The door of a wafer pod is 365 x 307 mm with 18 mm corners, and this part carries everything in it. Depths run from its outer face. The shell's frame opens 366.2 x 308.2 mm and ends at depth 24 in a flat shoulder for a rubber seal; within that the shell's mouth is 337 x 285 mm. Two pads on each side of the frame, 90 mm from that side's middle, come within 0.1 to 0.3 mm of the door's edge, to centre, carry and earth it. A rib on the sill, 40 mm right of the middle as the wafers see it, reaches 2.2 mm into the door's outline and keeps out a door that is upside down. Wafers 300 mm across stand with their front edges at depth 16 on the centre line. Two key-driven discs, 74 mm across, turn 129 mm either side of the centre at depths 6.6 to 9.6. Above and below each runs a bolt 10 mm wide at depths 9 to 15; its nose is cranked 1 mm forward and leaves through the door's edge at depths 8 to 14. A flat cover closes the front. The wafers' springs push with about 48 N along the upright centre line and the seal with 50 N round the rim; the four bolts hold both. Charge must drain to the frame, and particles stay out. Needed: 20,000 a year.

This is a wide, shallow tray pushed in the middle and held near its corners, so it needs stiffness without thick plastic. I mould it in carbon-filled polycarbonate, which drains charge, with four slides for the edges.

The floor is 3 mm thick behind a 17 mm bay for the latches. To make room for the wafers it steps toward the outer face over nearly the full height: in the middle 84 mm its surface lies at depth 7, 9 mm clear of the wafers. These steps stiffen the floor as a folded channel does. It still bows about 0.7 mm by estimate, the price of a thin door.

The edge is a channel 12 mm deep between two rims, not a solid bar. The inner rim stops at depth 23, so only the seal, in its own groove, meets the shoulder. A tongue of 334.8 x 282.8 mm reaches 3 mm past the shoulder into the shell's mouth, with a 1.1 mm gap, as a second barrier. Hollow posts 20.6 mm across carry the discs.

CAD program (CadQuery, mm):

```python
"""Door body."""

from math import radians, tan
import cadquery as cq

DRAFT, RIB, PLAY = 0.6, 2.4, 0.2
SIDES = (1, -1)
DOOR_W, DOOR_H, DOOR_R = 365, 307, 18
KEY_X = 129
KEY_TURN = 90
WALL = 3.5
HALF_W = 172
HALF_H = 146
EDGE_R = 8
CENTRING_AT = 90
KEY_RIB_X, KEY_RIB_H = 40, 2.2  # a rib on the sill keeps out a door that is upside down
POCKET_Z = 8
SMALL_SCREW = (3.5, 13, 6.6, 2.9)
PILOT = 0.8
SEAT = 2.5
RIM, SKIN, DOOR_BACK, TONGUE = 15, 3, 20, 27
FLOORS = [(45, 4), (91, 14)]  # half width and depth of the steps over the wafer recess
BAY = DOOR_BACK - SKIN
DOOR_SECTION = [(-13.5, 0), (0, 0), (0, 2.8), (-12, 3.1), (-12, 16), (0, 16.3), (0, 20), (-1.2, 23), (-2.3, 23), (-2.5, 19.4), (-5.8, 19.4), (-5.9, 21),
                (-7.3, 21), (-7.3, 18.8), (-10, 18.8), (-10, 21), (-13.5, 21)]  # outward from the edge, depth; the rim stops 1 short of the shoulder
COVER_WELL = 4
BRACE_Y = 67
COVER_SCREWS = [(i * x, j * y) for i in SIDES for j in SIDES for x, y in ((157, 127), (106, 127), (157, 45), (91, 45))]
DISC_Z = 6.6
POST_R = 10.3
KEY_DEPTH = 11
TIP_W = 10
TIP_Z = 9
TIP_T = 6
TIP_RIB = 93
CRANK = TIP_Z - POCKET_Z
CRANK_L = 3
HEEL = 139.4
THROAT = 138.2
LEAF_L = 58
LEAF_T = 1.6
LEAF_R = 15.5
STOP_R = 18
STOP_T = 3
STOP_L = 8
LEAF_SEAT = BAY - 0.8
STUDS = [(0, y) for y in (-120, -60, 0, 50, 120)]
STUD_D = 4
STUD_H = 3.5
HOOK_W = 8
HOOK_WINDOW = (24, 25.7)


def lean(height, angle=DRAFT):
    return height * tan(radians(angle))


def pos(x, y, z=0):
    return cq.Location(cq.Vector(x, y, z))


def turn(angle):
    """A turn about z."""
    return cq.Location(cq.Vector(0, 0, 0), cq.Vector(0, 0, 1), angle)


KEYS = [pos(KEY_X, 0), turn(180) * pos(KEY_X, 0)]
LATCHES = [key * turn(a) for key in KEYS for a in (0, 180)]
EDGES = [turn(angle) * pos(0, size / 2) for angle, size in ((0, DOOR_H), (90, DOOR_W), (180, DOOR_H), (270, DOOR_W))]  # middles of the door's edges, y outward
CENTRING = [edge * pos(s * CENTRING_AT, 0) for edge in EDGES for s in SIDES]
OUTWARD = cq.Location(cq.Vector(0, 0, 0), cq.Vector(1, 0, 0), -90)  # turns z to y


def put(shape, *places):
    """Copies of a shape at the places."""
    return cq.Workplane().newObject([s.moved(place) for place in places for s in shape.vals()])


def peg(d, z0, z1, draft=DRAFT):
    """A round boss or cored hole, d across at z0, that narrows toward z1."""
    h = abs(z1 - z0)
    up = cq.Vector(0, 0, 1 if z1 > z0 else -1)
    return cq.Workplane(obj=cq.Solid.makeCone(d / 2, d / 2 - lean(h, draft), h, cq.Vector(0, 0, z0), up))


def block(length, width, z0, z1, draft=DRAFT):
    """A pad or pocket of that size at z0, that narrows toward z1."""
    h = abs(z1 - z0)
    e = lean(h, draft)
    return (
        cq.Workplane()
        .wedge(length, h, width, e, e, length - e, width - e, centered=(True, False, True))
        .rotate((0, 0, 0), (1, 0, 0), 90 if z1 > z0 else -90)
        .translate((0, 0, z0))
    )


def rib(a, b, z0, z1, thick):
    """A drafted rib from a to b, rooted at z0."""
    a, b = cq.Vector(*a), cq.Vector(*b)
    run = b - a
    middle = cq.Plane(origin=(a + b) * 0.5, xDir=run, normal=cq.Vector(0, 0, 1))
    return put(block(run.Length, thick, z0, z1), cq.Location(middle))


def outline(width, height, radius):
    """A rounded rectangle."""
    wire = cq.Workplane().rect(width, height).val()
    return cq.Workplane(obj=wire.fillet2D(radius, wire.Vertices())).toPending()


def loop(width, height, radius, section):
    """A section (outward, z) swept round a rounded rectangle."""
    return (
        cq.Workplane("XZ")
        .polyline([(width / 2 + out, z) for out, z in section])
        .close()
        .sweep(outline(width, height, radius), transition="transformed")
    )


def tip_slot():
    """A throat in the tray's wall, whose back carries the tip's heel and whose front rocks the nose back as it is drawn in."""
    front, back, wall, edge = TIP_Z - PLAY, TIP_Z + TIP_T + 0.05, HEEL + 2.3, DOOR_H / 2 + 0.5
    return (
        cq.Workplane("YZ")
        .polyline([(THROAT, front), (HEEL, front), (wall, front - 0.8), (wall, SKIN + PLAY), (edge, SKIN - 0.1), (edge, back + 0.5), (HEEL, back), (THROAT, back)])
        .close()
        .extrude(TIP_W, both=True)
        .intersect(put(block(TIP_W + 2 * PLAY, 4 * DOOR_BACK, THROAT, edge, -DRAFT), OUTWARD))
    )


def make_door():
    tray_w, tray_h, crest = DOOR_W - 2 * RIM, DOOR_H - 2 * RIM, TIP_Z + TIP_T + 0.05
    ramp = (  # lifts the tip's heel into the throat
        cq.Workplane("YZ")
        .polyline([(THROAT - CRANK_L, BAY), (THROAT - CRANK_L, crest + CRANK), (THROAT, crest), (HEEL, crest), (HEEL, BAY)])
        .close()
        .extrude(TIP_W / 2, both=True)
    )
    door = (
        loop(DOOR_W, DOOR_H, DOOR_R, DOOR_SECTION)
        .union(outline(tray_w + 4, tray_h + 4, DOOR_R - RIM + 2).extrude(DOOR_BACK))
        .cut(outline(tray_w, tray_h, DOOR_R - RIM).extrude(BAY, taper=DRAFT))
    )
    for half, depth in FLOORS:
        door = door.union(block(2 * half, tray_h + 3, DOOR_BACK, depth))
    # This tongue enters the shell's mouth as the second particle barrier
    door = door.union(
        loop(2 * (HALF_W - WALL - 1.1), 2 * (HALF_H - WALL - 1.1), EDGE_R - WALL - 1, [(0, DOOR_BACK), (-0.2, TONGUE), (-1.9, TONGUE), (-2.1, DOOR_BACK)])
    )
    door = door.cut(
        cq.Workplane(origin=(0, 0, HOOK_WINDOW[0]))
        .box(HOOK_W + 2 * PLAY, DOOR_H, HOOK_WINDOW[1] - HOOK_WINDOW[0], centered=(True, True, False))
    )
    for i in SIDES:
        door = door.union(rib((i * (FLOORS[0][0] - 1), 0), (i * FLOORS[1][0], 0), BAY, 10.5, 2))
        for j in SIDES:
            door = door.union(rib((i * (FLOORS[0][0] - 1), j * BRACE_Y), (i * (KEY_X - 9), j * TIP_RIB), BAY, 8, 2))

    # a notched rib and a sleeve in the edge guide each tip
    guides = [latch * pos(0, TIP_RIB) for latch in LATCHES]
    sleeves = [latch * pos(0, 0, BAY / 2 + 1) * OUTWARD for latch in LATCHES]
    door = (
        door.union(put(block(24, RIB, BAY, 5), *guides))
        .cut(put(block(TIP_W + 3 * PLAY, 5, 5, TIP_Z + TIP_T + PLAY), *guides))
        .union(put(block(TIP_W + 6, BAY - 1, DOOR_H / 2 - RIM + 2, DOOR_H / 2 - 0.3), *sleeves))
        .union(put(ramp, *LATCHES))
        .cut(put(tip_slot(), *LATCHES))
    )

    # runners across the edge's channel ride on the frame's pads
    runners = [place * pos(0, 0, BAY / 2 + 1) * OUTWARD for place in CENTRING]
    door = door.union(put(block(RIB, BAY - 1, 2 - RIM, 0), *runners))
    door = door.cut(  # a notch for the frame's key rib
        cq.Workplane(origin=(KEY_RIB_X, -DOOR_H / 2, BAY - 2))
        .box(RIB + 3, 2 * KEY_RIB_H + 1.2, 10, centered=(True, True, False))
    )

    door = door.union(put(peg(2 * POST_R, BAY, KEY_DEPTH + 2.5), *KEYS))
    door = door.cut(put(peg(2 * POST_R - 4, KEY_DEPTH + 2.5, BAY), *KEYS))
    # sockets in which the rotor's disc shuts the detent spring
    leaves = [key * pos(PLAY / 2 - LEAF_R - LEAF_T / 2, 0) for key in KEYS]
    sockets = put(block(6, 6, BAY, BAY - 6), pos(0, LEAF_L / 2), pos(0, -LEAF_L / 2))
    door = door.union(put(sockets, *leaves))
    door = door.cut(put(block(LEAF_T + 1.5 * PLAY, LEAF_L + 2 * PLAY, BAY - 6, LEAF_SEAT), *leaves))
    for s in SIDES:  # stops for the rotor's lug
        stop = turn(s * KEY_TURN / 2) * pos(STOP_R, s * ((STOP_T + STOP_L) / 2 - lean(BAY - DISC_Z - SKIN)))
        door = door.union(put(block(STOP_T, STOP_L, BAY, BAY - 6), *[key * stop for key in KEYS]))

    screws = [pos(x, y) for x, y in COVER_SCREWS]
    door = door.union(put(peg(8, BAY, COVER_WELL + SEAT), *screws))
    door = door.cut(put(peg(PILOT * SMALL_SCREW[0], COVER_WELL + SEAT, BAY + 1), *screws))
    door = door.union(peg(7, FLOORS[0][1], 0, draft=10))  # the stub of the sprue, which shows in the cover's centre hole
    for half, depth in FLOORS:
        door = door.cut(block(2 * (half - SKIN), tray_h, DOOR_BACK, depth + SKIN))

    stud = cq.Workplane().circle(STUD_D / 2).extrude(STUD_H).union(peg(STUD_D, STUD_H, STUD_H + 0.6, draft=35))
    return door.union(put(stud, *[pos(x, y, FLOORS[0][1] + SKIN) for x, y in STUDS]))


result = make_door()
```
